We need 3,000 of these a year: the sliding jaw of an air gripper, greased, IP40. Origin on the gripper's axis in the slot's floor, X outward, Z up, mm, jaw closed.

It slides 2 outward in a hard-anodised T-slot: foot 12.4 wide and 5.97 high, neck 6.57 with its lower edges chamfered 0.7, body top at Z 11, body end at X 28. Play: 0.02 in height, 0.04 at the neck.

A wedge drives it by a T-hook leaning 20°, its top towards the axis: 4.1 wide, 2.56 thick, on a 1.9 web, its middle at X 7.4, Z 2.7. The hook rises 5.6 and pulls or pushes with up to 450 N. The wedge's core stays behind a parallel plane through X 0.23, Z 10.75. A fixed cover reaches X 8.9, underside at Z 11.

Fingers: M3 with 5 mm sleeves on top at X 12.8 and 24.8, Z 12, and in the end at Y ±3, Z 3. They bring 700 N upward or 15 N m sideways.

Sliding faces and hook flanks both wear, so the jaw is 16MnCr5, milled soft, case-hardened and ground.

The neck is 6.53 wide and the foot 5.95 high, which gives the two plays asked for. The foot is 12.1 wide, so its sides stay 0.15 clear and don't fight the neck for guidance.

The nose is cut at the hook's 20°, 0.25 from the wedge's core. It runs under the cover at Z 10.75, and the full height starts at X 9.25, clear of the cover's edge. A lead-in round the nose helps it into the slot.

The T-recess is 4.9 wide and 2.6 deep behind lips 2.4 thick, with a 2.3 throat. Its corners are undercut by 0.06, so that a grinding wheel can finish the flanks without leaving a ledge. In the neck only 0.8 mm of steel remains beside the recess. That is the weak point when the hook pulls, and the part to fatigue test.

The part in CadQuery (millimetres):

```python
"""Jaw. The right-hand jaw, closed; the origin lies on the gripper's axis, in the floor of the slot."""

from math import cos, radians, sin, tan
import cadquery as cq

HEIGHT = 30
HEAD_LENGTH = 56
MOUTH_BREAK = 0.15
LEAD_IN = 0.3
SLOT_Z = 19
NECK_WIDTH = 6.6
FOOT_WIDTH = 12.4
FOOT_HEIGHT = 6
COAT_GROWTH = 0.03  # what the lapped hard anodising takes off a slot's width
FOOT_PLAY = 0.02 + COAT_GROWTH
NECK_PLAY = 0.04 + COAT_GROWTH
SEAT_D, SEAT_DEPTH = 5, 1.3  # H8, for standard 5 mm centring sleeves round M3 bolts
JAW_END = HEAD_LENGTH / 2
JAW_PROUD = 1  # above the housing
JAW_TOP = HEIGHT + JAW_PROUD - SLOT_Z
JAW_NECK = NECK_WIDTH - NECK_PLAY
FOOT_GAP = 0.15  # the foot's sides don't guide
JAW_FOOT = FOOT_WIDTH - 2 * FOOT_GAP
JAW_SOLE, JAW_SHOULDER = FOOT_PLAY / 2, FOOT_HEIGHT - FOOT_PLAY / 2
JAW_CHAMFER, JAW_TOP_CHAMFER = 0.4, 0.3
JAW_ROOT_R = 0.5
FINGER_X, FINGER_PITCH = 12.8, 12
END_HOLE_Y, END_HOLE_Z = 3, FOOT_HEIGHT / 2
FINGER_THREAD, FINGER_DRILL = 5.6, 6.5  # depths
END_THREAD, END_DRILL = 7, 8.5  # depths
NOSE_GAP = 0.25  # the nose runs under the cover
NOSE_TOP = HEIGHT - NOSE_GAP - SLOT_Z
NOSE_X = 0.5  # its tip, off the centre line when closed
NOSE_RAMP = 0.7  # depth over which the lead-in round the nose runs out
WEDGE_ANGLE = 20
LIP_THICKNESS, HOOK_THICKNESS = 2.4, 2.6
T_RECESS_WIDTH, THROAT_WIDTH = 4.9, 2.3
UNDERCUT_R, UNDERCUT = 0.4, 0.06  # the recess's corners lie behind its flanks, so that grinding wheel and hook run clear of them
COVER_LENGTH = 17.8
COVER_GAP = 0.35  # to the steps of the closed jaws
JAW_STEP_X = COVER_LENGTH / 2 + COVER_GAP
M3 = 3
PITCH = {M3: 0.5}
DRILL_POINT = 140
FINGER_HOLES = [(FINGER_X + k * FINGER_PITCH, 0) for k in range(2)]
END_HOLES = [(s * END_HOLE_Y, END_HOLE_Z) for s in (-1, 1)]


def slant(nose_z):
    """The plane across the right-hand hook: x points square into the jaw from its nose, z up the slant."""
    a = radians(WEDGE_ANGLE)
    return cq.Plane(origin=(NOSE_X, 0, nose_z), xDir=(cos(a), 0, sin(a)), normal=(-sin(a), 0, cos(a)))


JAW_SLANT = slant(NOSE_TOP)
SLANT_RUN = 2 * NOSE_TOP
NOSE = cq.Plane(origin=JAW_SLANT.origin, xDir=(0, 1, 0), normal=JAW_SLANT.xDir)


def point_length(d):
    return d / 2 / tan(radians(DRILL_POINT / 2))


def seated_thread(d, thread, depth):
    """The cutter for a tapped hole with its sleeve seat, down from the origin."""
    core = d - PITCH[d]
    profile = [
        (0, 0),
        (SEAT_D / 2 + MOUTH_BREAK, 0),
        (SEAT_D / 2, -MOUTH_BREAK),
        (SEAT_D / 2, -SEAT_DEPTH),
        (d / 2, -SEAT_DEPTH),
        (d / 2, -thread),
        (core / 2, -thread),
        (core / 2, -depth),
        (0, -depth - point_length(core)),
    ]
    return cq.Workplane("XZ").polyline(profile).close().revolve(360, (0, 0), (0, 1)).val()


def nose_outline(depth, grow):
    """The jaw's section as it lies in the slanted nose, grown at the sides and below; it runs on past the top."""
    level = lambda z: (z - NOSE_TOP) / cos(radians(WEDGE_ANGLE))
    neck, foot, sole, shoulder = JAW_NECK / 2 + grow, JAW_FOOT / 2 + grow, level(JAW_SOLE) - grow, level(JAW_SHOULDER) + grow
    top, r = level(JAW_TOP), JAW_ROOT_R - grow
    return (
        cq.Workplane(NOSE)
        .workplane(offset=depth)
        .moveTo(foot, sole)
        .lineTo(foot, shoulder)
        .lineTo(neck + r, shoulder)
        .tangentArcPoint((neck, shoulder + r), relative=False)
        .lineTo(neck, top)
        .lineTo(-neck, top)
        .lineTo(-neck, shoulder + r)
        .tangentArcPoint((-neck - r, shoulder), relative=False)
        .lineTo(-foot, shoulder)
        .lineTo(-foot, sole)
        .close()
        .val()
    )


def recess_outline():
    """The T-recess in a jaw's nose, across its slant."""
    middle, end = LIP_THICKNESS + HOOK_THICKNESS / 2, T_RECESS_WIDTH / 2 - UNDERCUT_R
    return (
        cq.Sketch()
        .rect(2 * middle, THROAT_WIDTH)
        .push([(middle, 0)])
        .rect(HOOK_THICKNESS, 2 * end)
        .reset()
        .push([(middle, end), (middle, -end)])
        .slot(HOOK_THICKNESS + 2 * UNDERCUT - 2 * UNDERCUT_R, 2 * UNDERCUT_R)
        .reset()
        .clean()
    )


neck, foot = JAW_NECK / 2, JAW_FOOT / 2
half = [(foot, JAW_SOLE), (foot, JAW_SHOULDER), (neck, JAW_SHOULDER), (neck, JAW_TOP)]
jaw = (
    cq.Workplane("YZ")
    .polyline(half + [(-y, z) for y, z in half[::-1]])
    .close()
    .extrude(JAW_END)
    .edges("|X")
    .filter(lambda e: abs(e.Center().y) > neck + 1)
    .chamfer(JAW_CHAMFER)
    .edges("|X")
    .filter(lambda e: abs(e.Center().y) < neck + 1 and e.Center().z < JAW_TOP - 1)
    .fillet(JAW_ROOT_R)
    .faces(">Z")
    .edges("|X")
    .chamfer(JAW_TOP_CHAMFER)
)

# Step under the cover
jaw = jaw.cut(
    cq.Workplane("XY", origin=(0, 0, NOSE_TOP)).box(2 * JAW_STEP_X, JAW_FOOT, JAW_TOP, centered=(True, True, False))
)

# Slanted nose, with a lead-in for the slot and the T-recess for the wedge's hook
lead_in = cq.Solid.makeLoft([nose_outline(0, -LEAD_IN), nose_outline(NOSE_RAMP, NOSE_RAMP - LEAD_IN)], True)
tip = jaw.intersect(cq.Workplane(obj=lead_in))
front = cq.Workplane(NOSE).workplane(offset=NOSE_RAMP).rect(2 * HEAD_LENGTH, 2 * HEAD_LENGTH).extrude(-JAW_END)
jaw = jaw.cut(front).union(tip)
jaw = jaw.cut(cq.Workplane(JAW_SLANT).placeSketch(recess_outline()).extrude(SLANT_RUN, both=True))

# Finger threads with their sleeve seats, on top and in the end
finger_thread = seated_thread(M3, FINGER_THREAD, FINGER_DRILL)
end_thread = seated_thread(M3, END_THREAD, END_DRILL)
jaw = jaw.cut(
    cq.Workplane("XY", origin=(0, 0, JAW_TOP))
    .pushPoints(FINGER_HOLES)
    .eachpoint(lambda loc: finger_thread.moved(loc), True)
)
jaw = jaw.cut(
    cq.Workplane("YZ", origin=(JAW_END, 0, 0))
    .pushPoints(END_HOLES)
    .eachpoint(lambda loc: end_thread.moved(loc), True)
)

result = jaw
```
